- One pole of a drone's 96 V supply: it collects current from converters and battery and shares it among four arms.
- 360 A steady, up to 770 A for seconds. Sources connect near the middle, and half the current leaves toward each end.
- Datum: middle of the bar. Two insulators, 20 mm across with M6 threads, stand under it at x = ±68.
- Eight cable lugs sit on top, each 14 mm wide with an M6 screw 10 long, under which lie a 2 mm lug and a 0.7 mm washer.
- An insulating wall's face lies 22.5 mm to one side.
- Room: 200 mm long, 30 mm wide.
- Vibration, some damp. 120 a year.

Half the current, 180 A, passes any section at most. A copper bar of 24 x 6 mm has 108 mm² left beside an M6 hole, so it runs at 1.7 A/mm², and at 3.6 A/mm² in a gust.

The 6 mm thickness also gives the lug screws six full turns of thread. They go straight into the bar, with no nuts to hold underneath.

At 192 mm it carries eight taps, at ±10, ±30, ±50 and ±86 mm. The 20 mm pitch leaves 6 mm between lugs, and the outer pair stands clear of the insulators' screws at ±68. The width leaves 10.5 mm to the wall. The outline and insulator holes are laser-cut, the taps drilled in a jig, and the bar is tinned so that the contact faces do not tarnish.

CAD program (CadQuery, mm):

```python
"""Busbar."""

import cadquery as cq

BOTH = (1, -1)
CLEAR = {3: 3.4, 4: 4.5, 5: 5.5, 6: 6.6, 8: 9}  # ISO 273 medium

BUS_SIZE = (192, 24, 6)
BUS_STUDS = (-86, -50, -30, -10, 10, 30, 50, 86)
BUS_POST_X = 68

plate = (
    cq.Workplane("XY")
    .box(*BUS_SIZE, centered=(True, True, False))
    .edges("|Z")
    .fillet(4)
)

plate = (
    plate.faces(">Z")
    .workplane(origin=(0, 0, 0))
    .pushPoints([(s * BUS_POST_X, 0) for s in BOTH])
    .hole(CLEAR[6])
)

# Threads are plain at the major diameter.
plate = (
    plate.faces(">Z")
    .workplane(origin=(0, 0, 0))
    .pushPoints([(x, 0) for x in BUS_STUDS])
    .hole(6)
)

result = plate
```
